- A side guide that keeps a toothed belt on its motor pulley.
- Mates with the pulley's outer end, a seat 24.08 mm across and 1.5 mm long, beside the toothed rim. It must stay there by its own grip.
- The pulley is aluminium 7075-T6 and warms up with the motor.
- The rim is 30.7 mm across, and the back of the belt runs at 33.9 mm.
- The motor's shaft ends level with the outer end of the seat, and nothing should stand beyond it.
- The belt only brushes the guide lightly, at up to 5,000 rpm.
- Yearly need: 900, three to a robot.

This is a plain ring, turned from 7075-T6 bar and tumbled. It is the same alloy as the pulley, so the press fit keeps its grip as both warm up.

The bore is 24 mm on a 24.08 mm seat. Even if the ring took all the stretch, its stress would be 71,700 MPa × 0.08 / 24 = 239 MPa, about half of what this alloy yields at.

An outside of 37 mm stands 1.5 mm above the back of the belt, enough to turn it back. The ring is 1.5 mm thick and ends flush with the seat. Chamfers of 0.3 mm lead it on to the seat and keep a sharp edge off the belt.

The part in FreeCAD (millimetres):

```python
"""Pulley flange."""

import FreeCAD as App
import Part
from FreeCAD import Vector

edge = 0.3  # chamfer of this ring
seat = 24
flange, thick = 37, 1.5

washer = Part.makeCylinder(flange / 2, thick).cut(Part.makeCylinder(seat / 2, thick))

# square corners get a lead-in, outside and in the bore
rims = [e for e in washer.Edges if isinstance(e.Curve, Part.Circle)]
washer = washer.makeChamfer(edge, rims)

result = washer
Part.show(result)
```
